Each folding arm of the drone is locked by a link that swings over a catch and is pulled tight by a cam lever. You are designing the link. Datum: x = 0 is the joint between the two arm halves, y = 0 the tube's axis; sizes in mm.

It turns on a 5 mm pin at (6, 27), in a slot 6.4 wide. With the latch shut, the lever's 4 mm pin lies at (-18.5, 26.7), in a fork of the same width. Between the pins stands the catch, whose round back has a radius of 10.15 about (-6, 23); the link has to reach over it.

The pull is 1.5 kN. Opened, the link swings 110 degrees outward and should then stop by itself against the floor of the 5 mm pin's slot, which lies at y = 20. Rain, grit and gloved hands are its daily company. 12,000 a year.

Because the catch stands in the way, the link can't be straight. It arches over it, resting on its round back, and the arch's middle lies about 8.8 mm off the line of pull.

That offset governs the strength. A straight bar 5 mm wide and 6 mm thick would see 1,500 × 8.8 / 25 = 530 MPa in bending. The arch's tight curve raises that by 15% on its inner side, to 610 MPa, and 50 MPa of tension comes on top. So I take 420 stainless and harden it to 48 HRC; soft, it would bend open.

The flat outline is laser-cut from plate, thin enough for the 6.4 mm slots. Both eyes are 9 mm across. They are drilled in a jig and ground after hardening, to 5.1 and 4.1 mm, so that the link turns freely on both pins. A short heel beside the 5 mm eye meets the slot's floor at 110 degrees and ends the swing. Small 1 mm radii join the arch to its eyes.

The model, in build123d:

```python
"""Latch hook. The arched link, drawn where it lies when shut; its heel ends the opening swing."""

from math import asin, cos, degrees, hypot, radians, sin
from build123d import *

HOOK_MAX = 110
DOWEL_RUN = 4.1
FLANGE_HALF = 20
LATCH_Y = 27
LATCH_EYE = 4.5
HOOK_T = 6
HOOK_W = 5
HOOK_PIN = (6, LATCH_Y)
HOOK_EYE = 5.1
CATCH_X = -11
CAM_R, CAM_THROW, CAM_PAST = 5.5, 2, 10  # the cam closes 10 degrees past centre
CAM_CENTRE = (CATCH_X - CAM_R, LATCH_Y)
LEVER_PIN = (CAM_CENTRE[0] - CAM_THROW * cos(radians(CAM_PAST)), LATCH_Y - CAM_THROW * sin(radians(CAM_PAST)))
ARCH_CENTRE = (-6, 23)
ARCH_R = hypot(HOOK_PIN[0] - ARCH_CENTRE[0], HOOK_PIN[1] - ARCH_CENTRE[1])
HOOK_HEEL_R = 2
HOOK_HEEL_AT = 7
HOOK_FILLET = 1


def polar(r, angle, side=0):
    """The point r out along a direction, and side to the left of it."""
    c, s = cos(radians(angle)), sin(radians(angle))
    return (r * c - side * s, r * s + side * c)


heel_angle = HOOK_MAX - degrees(asin((LATCH_Y - FLANGE_HALF - HOOK_HEEL_R) / HOOK_HEEL_AT))
with BuildPart() as hook:
    with BuildSketch() as side:
        with Locations(ARCH_CENTRE):
            Circle(ARCH_R + HOOK_W / 2)
            Circle(ARCH_R - HOOK_W / 2, mode=Mode.SUBTRACT)
        with Locations((0, LATCH_Y)):
            Rectangle(60, 30, align=(Align.CENTER, Align.MAX), mode=Mode.SUBTRACT)
        SlotCenterPoint(Vector(HOOK_PIN) + Vector(polar(HOOK_HEEL_AT / 2, heel_angle)), HOOK_PIN, 2 * HOOK_HEEL_R)
        with Locations(HOOK_PIN, LEVER_PIN):
            Circle(LATCH_EYE)
        fillet([v for v in side.vertices() if min((Vector(v) - Vector(eye)).length for eye in (HOOK_PIN, LEVER_PIN)) < LATCH_EYE + 1 and v.Y > LATCH_Y + 1], HOOK_FILLET)
        for eye, d in ((HOOK_PIN, HOOK_EYE), (LEVER_PIN, DOWEL_RUN)):
            with Locations(eye):
                Circle(d / 2, mode=Mode.SUBTRACT)
    extrude(amount=HOOK_T / 2, both=True)

result = hook.part
```
